Inside a toy robot, 50,000 a year, this tray beds three upright AAA cells, walls them off from the gears and carries the electrical parts so that they can be wired on the bench. From the centre of the middle cell's row, 1.2 mm above that of the cell itself, the cells lie 10.6 mm apart, the outer two plus up and the middle one plus down; with springs and 0.3 mm contact plates, 6.9 mm high and with a boss 0.6 mm high toward each cell, each row is 48.5 mm long and pushes its ends with up to 4.1 N, and a reversed cell must make no contact, though a plus pip is only 3.8 mm wide and 0.8 mm high. Housing ribs stand 6.7 mm behind the cells' axes and 25.5 mm above and below the centre, the housing is 20.8 mm wide behind the cells, an M2 nut sits 26.4 mm up, a switch of 11 by 4.2 by 4 mm lies 28.3 to 32.3 mm down, and a 1 mm lead runs along the back.

Everything on the tray goes in from the front or the back, so an ABS moulding drawn in that direction needs no slide. The floor is 1.2 mm thick and 20.2 mm wide, and passes between the housing's sides.

The end walls are only 1.1 mm thick. The housing's ribs stand 0.15 mm behind them and take the springs' push. Slots 0.4 mm wide hold the contact plates. At plus ends lips and ledges 1.05 mm thick leave room for the 3.8 mm pip but stop the flat end of a reversed cell. The plates' bosses end 0.55 mm below the lips' faces, so a pip 0.8 mm high reaches them and a flat end does not.

Three saddles carry the cells, and plus and minus marks are sunk in the floor. The nut presses into a hexagon from behind, inside the post that the cover's screw pulls against. The switch presses into a pocket below. Two grooves in the back narrow toward their floor, and one pinches the lead. Ribs on the cell side make up for their depth.

The part in CadQuery (millimetres):

```python
"""Battery tray. x runs to the robot's left, y to its back and z up; the centre of the middle cell's row lies at (0, BOX_Y, TRAY_Z)."""

import math
import cadquery as cq

DRAFT = 0.6
SEAT_DRAFT = 0.55  # in the switch's pocket
WALL = 1.2
GRIP = 0.04  # a side, on the switch and the nut
FIT = 0.1  # the contact plates' play in their slots
CASE_BOTTOM = 13.9
NECK_Y = -14.5
BOX_Y = -16.5
BOX_TOP = 78.4
BOX_WALL = 1.2
RIB = 1
COVER_SCREW_Z = 75.1
COVER_SEAT_Y = -19.4
SWITCH_Y = -11.8
SWITCH_Z = 16.4
SWITCH_SIZE = (11, 4.2, 4)
SWITCH_PIN_Z = SWITCH_Z + SWITCH_SIZE[2] + 1.7
CELL_D, CELL_L, CELL_PITCH, TRAY_Z = 10.3, 44.3, 10.6, 48.7
FLOOR_Y, FLOOR_T, FLOOR_X, END_WALL, END_WALL_H = -11.1, 1.2, 10.1, 1.1, 7
TRAY_BACK, SADDLE_PITCH = FLOOR_Y + FLOOR_T, 14
WIRE_D, GROOVE_X, WIRE_GROOVE_L, WIRE_GROOVE_DEPTH = 1, CELL_PITCH / 2, 42, 1.5
STRIP_T = 0.3
CONTACT_W = 6.3
STUD_H = 0.6
LIP_T, LIP_GAP, PIP_GAP, SHOULDER_H = 1.05, 5.2, 4.2, 2.8  # the pip of an LR03 is at most 3.8 across and at least 0.8 high
SOLDER_TAG = (2.1, 1.4, 3.2)  # from the cell's axis to its far edge, width, length
SPRING_L = 3
BAY = (CELL_L + SPRING_L + STUD_H) / 2 + STRIP_T
TRAY_END = [(FLOOR_X, FLOOR_Y), (FLOOR_X, FLOOR_Y - 0.7), (14.65, BOX_Y + 2.4), (14.6, FLOOR_Y - END_WALL_H)]
NUT_Y = -11.6
NUT_AF = 4


def front(y):
    """The workplane at y that faces forward; its axes are x and z."""
    return cq.Workplane("XZ", origin=(0, y, 0))


def oblong(y, x0, x1, z0, z1):
    """A rectangle on the workplane at y, ready to extrude."""
    return front(y).center((x0 + x1) / 2, (z0 + z1) / 2).rect(x1 - x0, z1 - z0)


def drawn_disc(y, radius, height, angle=DRAFT):
    """A disc on the cover screw's axis, extruded forward from y with draft, or backward if the height is negative."""
    end_radius = radius - abs(height) * math.tan(math.radians(angle))
    way = cq.Vector(0, -1 if height > 0 else 1, 0)
    return cq.Solid.makeCone(radius, end_radius, abs(height), cq.Vector(0, y, COVER_SCREW_Z), way)


def turned(part):
    """A part turned to the tray's other end."""
    return part.rotate((0, 0, TRAY_Z), (0, 1, TRAY_Z), 180)


def tray_end(plus):
    """The tray's lower end wall, with slots for one terminal and one bridge. At the cells in plus, the slots' lips are
    shoulders between which only the pip reaches the contact: a cell that lies the wrong way round stays dead"""
    wall, half, slot = TRAY_Z - BAY, CONTACT_W / 2, STRIP_T + FIT
    gap = {k: (PIP_GAP if k in plus else LIP_GAP) / 2 for k in (-1, 0, 1)}
    edge = CELL_PITCH + half + 1
    posts = [(-edge, -CELL_PITCH - half), (half - CELL_PITCH, -half), (CELL_PITCH + half, edge)]
    lips = [(-edge, -CELL_PITCH - gap[-1]), (gap[-1] - CELL_PITCH, -gap[0]), (CELL_PITCH + gap[1], edge)]
    shoulder = 0 if 0 in plus else CELL_PITCH  # the bridge has a lip on one side of the pip only, and this one under it
    end = oblong(FLOOR_Y, -edge, edge, wall - END_WALL, wall).extrude(END_WALL_H, taper=0.5)
    for a, b in posts:
        end = end.union(oblong(FLOOR_Y, a, b, wall - 0.5, wall + slot + 0.3).extrude(END_WALL_H))
    for a, b in lips:
        end = end.union(oblong(FLOOR_Y, a, b, wall + slot, wall + slot + LIP_T).extrude(END_WALL_H, taper=0.5))
    end = end.union(
        oblong(FLOOR_Y, shoulder - LIP_GAP / 2, shoulder + LIP_GAP / 2, wall + slot, wall + slot + LIP_T)
        .extrude(SHOULDER_H, taper=0.5)
    )
    # the corners are cut back to lie inside the round of the battery box
    outline = TRAY_END + [(-x, y) for x, y in TRAY_END[::-1]]
    return end.intersect(cq.Workplane("XY").polyline(outline).close().extrude(TRAY_Z))


def switch_seat():
    """The room that the switch takes in the tray, with ways for its knob and pins; it is pressed in from behind"""
    length, width, height = SWITCH_SIZE
    depth = width + 1
    mouth = SWITCH_Y - width / 2 + depth
    # the pockets are drawn at their mouth, where they are widest
    a = depth * math.tan(math.radians(SEAT_DRAFT)) - GRIP
    b = depth * math.tan(math.radians(DRAFT))
    seat = oblong(mouth, -length / 2 - a, length / 2 + a, SWITCH_Z - a, SWITCH_Z + height + a).extrude(depth, taper=SEAT_DRAFT)
    ways = oblong(mouth, 1.4 - length / 2 - b, length / 2 - 1.4 + b, CASE_BOTTOM - b, SWITCH_PIN_Z + 1 + b).extrude(depth, taper=DRAFT)
    return seat.union(ways)


def wire_grooves():
    """The grooves in the tray's back, under its two ribs; the left one pinches the plus lead"""
    return (
        front(TRAY_BACK)
        .pushPoints([(-GROOVE_X, TRAY_Z), (GROOVE_X, TRAY_Z)])
        .rect(WIRE_D + 0.04, WIRE_GROOVE_L)
        .extrude(WIRE_GROOVE_DEPTH, taper=2)
    )


def make_tray():
    """The cells' bed. It walls off the gears and carries contacts, switch, plus lead and the cover's nut, so that all is wired on the bench"""
    back, low = TRAY_BACK, TRAY_Z - BAY - END_WALL
    cheek, nose = SWITCH_SIZE[0] / 2 + FLOOR_T, SWITCH_Y - SWITCH_SIZE[1] / 2 - RIB
    tray = oblong(back, -FLOOR_X, FLOOR_X, low, 2 * TRAY_Z - low).extrude(FLOOR_T)
    tray = tray.union(tray_end(plus=[0])).union(turned(tray_end(plus=[-1, 1])))

    cells = (
        cq.Workplane("XY")
        .pushPoints([(k * CELL_PITCH, BOX_Y) for k in (-1, 0, 1)])
        .circle(CELL_D / 2 + 0.1)
        .extrude(BOX_TOP)
    )
    saddles = (
        front(FLOOR_Y)
        .pushPoints([(0, TRAY_Z + k * SADDLE_PITCH) for k in (-1, 0, 1)])
        .rect(2 * FLOOR_X, 1.2)
        .extrude(2.8)
        .cut(cells)
    )
    tray = tray.union(saddles)

    ribs = (
        front(FLOOR_Y)
        .pushPoints([(-GROOVE_X, TRAY_Z), (GROOVE_X, TRAY_Z)])
        .rect(3, WIRE_GROOVE_L + 2 * RIB)
        .extrude(1.3)
    )
    tray = tray.union(ribs).cut(wire_grooves())

    # the marks of plus and minus
    marks = [(x, way * SADDLE_PITCH / 2) for x, way in ((-8.45, 1), (0, -1), (8.45, 1))]
    bars = front(FLOOR_Y).center(0, TRAY_Z).rarray(8.45, SADDLE_PITCH, 3, 2).rect(2.4, 0.7).extrude(-0.2)
    uprights = front(FLOOR_Y).center(0, TRAY_Z).pushPoints(marks).rect(0.7, 2.4).extrude(-0.2)
    tray = tray.cut(bars).cut(uprights)

    notch = oblong(
        back, -CELL_PITCH, SOLDER_TAG[0] + 0.15 - CELL_PITCH, TRAY_Z - BAY, TRAY_Z - BAY + STRIP_T + FIT
    ).extrude(FLOOR_T)  # for a solder tag
    tray = tray.cut(notch).cut(turned(notch))

    housing = (
        oblong(back, -cheek, cheek, SWITCH_Z - RIB, SWITCH_Z + SWITCH_SIZE[2] + RIB)
        .extrude(back - nose, taper=DRAFT)
        .edges("<Y")
        .edges("<Z")
        .chamfer(1.2)  # clears the corner of the housing
    )
    for way in (1, -1):
        x0, x1 = sorted((way * (cheek - 2.2), way * (cheek - FIT)))
        housing = housing.union(oblong(back, x0, x1, SWITCH_Z + SWITCH_SIZE[2], low + 0.5).extrude(2.5))
    tray = tray.union(housing.cut(switch_seat()))

    tray = tray.union(cq.Workplane(obj=drawn_disc(back, 3.3, back - NECK_Y - WALL - 0.1)))
    tray = tray.union(cq.Workplane(obj=drawn_disc(back, 2.03, back - COVER_SEAT_Y - BOX_WALL)))
    tray = tray.cut(cq.Workplane(obj=drawn_disc(COVER_SEAT_Y, 1.05, COVER_SEAT_Y - back, -0.5)))
    nut = (
        front(NUT_Y)
        .center(0, COVER_SCREW_Z)
        .polygon(6, (NUT_AF - 2 * GRIP) / math.cos(math.radians(30)))
        .extrude(NUT_Y - back)
    )
    return tray.cut(nut)


result = make_tray()
```
